Each sloping link of a table-mounted arm support starts in the upper half of a 45 mm ball, which turns with a vertical swivel pin. Heights are from the ball's centre. The pin's flange, 28 mm across and bored 10.5 mm wide, on into the pin down to 2.5 mm, must bear on this part at 14.5 mm, centred and drawn up by an M6 screw from below with 11 kN. The fixed lower half ends 0.8 mm below the centre, but its 27 mm boss reaches up to 7.5 mm. A carbon tube, 20 mm outside and 16 inside, starts 26.8 mm from the centre on an axis rising at 27.2 degrees; a keyway 2 mm wide runs 4.5 mm into its bore on the level side. The joint tilts with 32 N m in use and 55 in a proof test, and the tube may twist with 39 N m. Annual need is 600, for indoor use.

The neck and the swivel axis don't line up, so I turn a whole ball about the neck, with its spigot, and then halve and recess it on an angle plate. 7075 suits the M6 thread, which is 12.5 mm deep and has to hold 11 kN.

The cut lies 0.8 mm above the centre, which leaves a 1.6 mm gap to the lower half. A 28.6 mm recess clears boss and flange. In its middle stands a 10.3 mm nose that centres the pin and holds the thread. The clamped flange stays shut to about 11 kN x 4 mm = 44 N m. That covers use; in the proof test it opens slightly.

The spigot is 26 mm long. Two 15.95 mm lands centre it in the tube, and the 15.7 mm waist between them leaves 0.15 mm for glue, which sees about 6 MPa at full twist. A hole for a 2 mm dowel sets the angle. An 8 mm blend joins ball and neck.

The model, in CadQuery:

```python
"""Dome."""

from math import atan2, cos, degrees, hypot, radians, sin, sqrt
import cadquery as cq

DOWEL_PRESS = 0.02
FREE = 0.2
LEAD = 0.4  # lead-in chamfer
PITCH = {3: 0.5, 4: 0.7, 5: 0.8, 6: 1, 10: 1.5}
TAP_DRILL = {3: 2.5, 4: 3.3, 5: 4.2, 6: 5, 10: 8.5}
RUN = 150
RISE = 77
SLOPE = degrees(atan2(RISE, RUN))
BALL_R, SPLIT, NECK_BLEND = 22.5, 0.8, 8
TUBE_D = 20
TUBE_L = 115
NECK = (hypot(RUN, RISE) - TUBE_L) / 2
SPIGOT_D, SPIGOT_L, SPIGOT_BORE, SPIGOT_DEPTH = 15.7, 26, 10.5, 18  # 0.15 glue line
LAND_D, ROOT_LAND, TIP_LAND = 15.95, 5, 3  # two lands centre the spigot in the tube's reamed end
KEY_D, KEY_L, KEY_AT, KEY_PROUD = 2, 6, 3, 1  # a dowel on the neutral axis clocks each end in the tube
BOSS_TOP = 7.5
RACE_T = 1
CAGE_T = 2
PIN_FLANGE_T = 4
PIN_BORE = 10.5
PIN_SHOULDER = BOSS_TOP + RACE_T + CAGE_T
RECESS_D = 28.6
RECESS_TOP = PIN_SHOULDER + PIN_FLANGE_T
NOSE_END, NOSE_THREAD = 3, 12.5  # the upper half's nose centres the pin and takes the M6 screw, drawn to 11 kN


def half_section(*points):
    """The section of a round piece, from (radius, height) corners."""
    return cq.Workplane("XZ").polyline(points).close()


def drill_depth(size, depth):
    return depth + 3 * PITCH[size]


def tapped(size, depth):
    """A blind tapped hole, down from the origin."""
    r, core, floor = size / 2, TAP_DRILL[size] / 2, -drill_depth(size, depth)
    return half_section(
        (0, 0), (r, 0), (r, -depth), (core, -depth), (core, floor), (0, floor - 0.6 * core)
    ).revolve(360, (0, 0, 0), (0, 1, 0))


def pin_recess(d):
    """The room for the pin's flange in an upper half, round the tapped nose."""
    r, nose = d / 2, (PIN_BORE - FREE) / 2
    thread = tapped(6, NOSE_THREAD).rotate((0, 0, 0), (1, 0, 0), 180).translate((0, 0, NOSE_END))
    return (
        half_section(
            (0, SPLIT), (r + LEAD, SPLIT), (r, SPLIT + LEAD), (r, RECESS_TOP),
            (nose, RECESS_TOP), (nose, NOSE_END + LEAD), (nose - LEAD, NOSE_END), (0, NOSE_END),
        )
        .revolve(360, (0, 0, 0), (0, 1, 0))
        .union(thread)
    )


GLUE_FROM, GLUE_TO = NECK + ROOT_LAND, NECK + SPIGOT_L - TIP_LAND
GLUE_RELIEF = [(LAND_D / 2, GLUE_FROM), (SPIGOT_D / 2, GLUE_FROM + 1), (SPIGOT_D / 2, GLUE_TO - 1), (LAND_D / 2, GLUE_TO)]
KEY_HOLE = KEY_L - KEY_PROUD + 0.5


def ball_blank():
    """A whole ball with its neck and spigot along z, as it leaves the lathe."""
    r, land, hollow, end = TUBE_D / 2, LAND_D / 2, SPIGOT_BORE / 2, NECK + SPIGOT_L
    blend_x = r + NECK_BLEND
    blend_y = sqrt((BALL_R + NECK_BLEND) ** 2 - blend_x ** 2)
    ratio = BALL_R / (BALL_R + NECK_BLEND)
    touch = (blend_x * ratio, blend_y * ratio)
    return (
        cq.Workplane(cq.Plane((0, 0, 0), (-1, 0, 0), (0, 1, 0)))
        .moveTo(0, -BALL_R)
        .threePointArc((BALL_R, 0), touch)
        .tangentArcPoint((r, blend_y), relative=False)
        .polyline(
            [(r, NECK), (land, NECK), *GLUE_RELIEF, (land, end - 1), (land - 1, end),
             (hollow, end), (hollow, end - SPIGOT_DEPTH), (0, end - SPIGOT_DEPTH - 0.6 * hollow)],
            includeCurrent=True,
        )
        .close()
        .revolve(360, (0, 0, 0), (0, 1, 0))
    )


OUT = cq.Vector(cos(radians(SLOPE)), 0, -sin(radians(SLOPE)))
SPLIT_PLANE = cq.Plane((0, 0, 0), (0, 1, 0), OUT)  # looks out of the half ball
RECESS_PLANE = cq.Plane((0, 0, 0), (0, 1, 0), OUT * -1)


def keyed_ball():
    key_hole = (
        cq.Workplane("XZ", origin=(0, LAND_D / 2, NECK + KEY_AT))
        .circle((KEY_D - DOWEL_PRESS) / 2)
        .extrude(KEY_HOLE)
    )
    return ball_blank().cut(key_hole)


def make_dome():
    other_half = cq.Workplane(SPLIT_PLANE).workplane(offset=-SPLIT).circle(2 * BALL_R).extrude(2 * BALL_R)
    recess = pin_recess(RECESS_D).val().moved(RECESS_PLANE.location)
    return keyed_ball().cut(other_half).cut(cq.Workplane(obj=recess))


result = make_dome()
```
